The two arms of a book scanner's lamp wing swing together about one axis, and this upright panel ties them near their lower ends. Take the hinge axis at mid-length as datum. The arms' inner faces are 485 mm apart; each arm is 9 mm thick, with slots for tabs 24 mm high centred 84 and 172 mm above the axis and an M6 screw at 128 mm. On the panel's top edge, 190 mm up, lies a 9 mm cap with slots 45.3 mm long at the middle and 195 mm to each side, and M6 screws 115 mm to each side. Walls below reach 60 mm above the axis and round off outward at 55 mm radius; the 9 mm deck that lies on them ends 25 mm inward of the axis; the panel swings 23 degrees outward. If someone pushes at one arm only, up to 17 N m must cross to the other. It is an indoor product, and 40 panels are wanted a year.

Keeping two arms in step means joining them over a good height. I use all the room there is: the panel runs from 66 mm above the axis, 6 mm over the walls, to the cap at 190 mm. That makes it 124 mm high, and the two tabs at each end are 88 mm apart. The 17 N m then put about 17/0.088 = 190 N on each tab, or 190/(24 x 9) = 0.9 MPa in shear.

Plywood of 9 mm, laser-cut, carries that and matches the slots in arms and cap. The end tabs go right through the arms, and three tabs 45 mm long locate the cap, which makes a T-section with the panel and stiffens it sideways.

Twisting sets the panel's thickness, for the 17 N m also turn it about its length. With the cap, which is 110 mm wide, a single sheet has a torsion constant of only (124 + 110) x 9³/3 = 57,000 mm⁴. The shear of 17,000 x 9/57,000 = 2.7 MPa is harmless, but at a shear modulus of about 600 MPa one arm trails the other by 17,000 x 485/(600 x 57,000) = 0.24 rad, or 14 degrees. The lamp head higher up ties the arms too, but its clamps are loosened to tilt it. So a single sheet is too limp, and two more 9 mm layers, cut alike but without tabs, are glued to its outer face. At 27 mm thick the panel alone has about 0.86 x 124 x 27³/3 = 700,000 mm⁴, and twists by 17,000 x 485/(600 x 700,000) = 0.02 rad, or about 1 degree. It still clears the rounded walls by at least 6 mm as the wing swings out.

T-shaped slots, one at each end and two along the top, each hold a nut for an M6 screw. They run through all three layers, and the nuts go in from the inner face, into the layer with the tabs. The screws pull the joints tight, while the tabs take the shear.

One gap is too small. With the wing upright, the panel's inner face stands 25 - 4.5 = 20.5 mm from the deck's end, and its lower edge is 3 mm below the deck's top. A finger needs 25 mm there (ISO 13854), so I ask the deck's designer to cut the deck 5 mm shorter at this end, which makes the gap 30 - 4.5 = 25.5 mm. The panel's added layers lie on its outer face, and take nothing from that.

The model, in FreeCAD:

```python
"""Rail, drawn lying flat: x runs along the panel from mid-length, y is the height above the hinge axis, and z runs outward through its three layers. In place, the axis lies under the middle of the first layer, at z = T / 2."""

import FreeCAD as App
import Part
from FreeCAD import Vector

T = 9  # beech-faced plywood, left bare; T is the sheet as measured, and the slots follow it
LEAD_IN = 1
NUT_L = 16
NUT_H = 5
NUT_AT, T_DEPTH, T_WIDE, NUT_PLAY = 11, 23, 6.3, 0.3  # T-slot: to the nut, to its end, its width, and the nut's play
NIB_L = 2  # a crush rib at each end of the pocket keeps the nut until its screw comes
BITE = 0.1  # each crush rib's overlap with the nut
INNER = 232  # the walls' inner faces
OUTER = INNER + T  # their outer faces
ARM_GAP = 1.5
ARM_X = OUTER + ARM_GAP  # the arms' inner faces
RAIL_LOW, RAIL_TOP, RAIL_TAB, RAIL_TABS, RAIL_SCREW = 66, 190, 24, (84, 172), 128
CAP_TAB = 45
CAP_TABS = (-195, 0, 195)
CAP_SCREWS = (-115, 115)


def mirrored(edge):
    """A whole outline from its right half, given upward."""
    return [*edge, *((-u, v) for u, v in reversed(edge))]


RAIL_TS = [(-ARM_X, RAIL_SCREW, 0), (ARM_X, RAIL_SCREW, 180)]
CAP_TS = [(x, RAIL_TOP, -90) for x in CAP_SCREWS]


def prism(outline, height):
    """An outline in XY, extruded upward."""
    points = [Vector(u, v, 0) for u, v in outline]
    return Part.Face(Part.makePolygon(points + points[:1])).extrude(Vector(0, 0, height))


def t_slots(body, places, nut=NUT_L):
    """Cuts T-slots for M6 screws and their slot nuts through all layers of the body."""
    side, end, middle = (nut + NUT_PLAY) / 2, NUT_AT + NUT_H + NUT_PLAY, NUT_AT + NUT_H / 2
    half = [(NUT_AT, side), (middle - NIB_L / 2, side), (middle, nut / 2 - BITE), (middle + NIB_L / 2, side), (end, side)]
    shank = Part.makeBox(2 * T_DEPTH, T_WIDE, 3 * T, Vector(-T_DEPTH, -T_WIDE / 2, 0))
    pocket = prism([*((u, -v) for u, v in half), *reversed(half)], 3 * T)
    slot = shank.fuse(pocket)
    for u, v, angle in places:
        body = body.cut(slot.rotated(Vector(0, 0, 0), Vector(0, 0, 1), angle).translated(Vector(u, v, 0)))
    return body


def tabs(body, places, w, h):
    """Adds tabs with a lead-in. A cap tab is half inside the panel; a pair of end tabs is one bar right across it."""
    u, v = w / 2, h / 2
    tab = prism(mirrored([(u - LEAD_IN, -v), (u, LEAD_IN - v), (u, v - LEAD_IN), (u - LEAD_IN, v)]), T)
    return body.multiFuse([tab.translated(Vector(x, y, 0)) for x, y in places])


rail = Part.makeBox(2 * ARM_X, RAIL_TOP - RAIL_LOW, T, Vector(-ARM_X, RAIL_LOW, 0))
rail = tabs(rail, [(0, v) for v in RAIL_TABS], 2 * (ARM_X + T), RAIL_TAB)
rail = tabs(rail, [(x, RAIL_TOP) for x in CAP_TABS], CAP_TAB, 2 * T)
# two more layers, without tabs, glued on against twisting
rail = rail.fuse(Part.makeBox(2 * ARM_X, RAIL_TOP - RAIL_LOW, 2 * T, Vector(-ARM_X, RAIL_LOW, T))).removeSplitter()
rail = t_slots(rail, RAIL_TS + CAP_TS)

result = rail.removeSplitter()
Part.show(result)
```
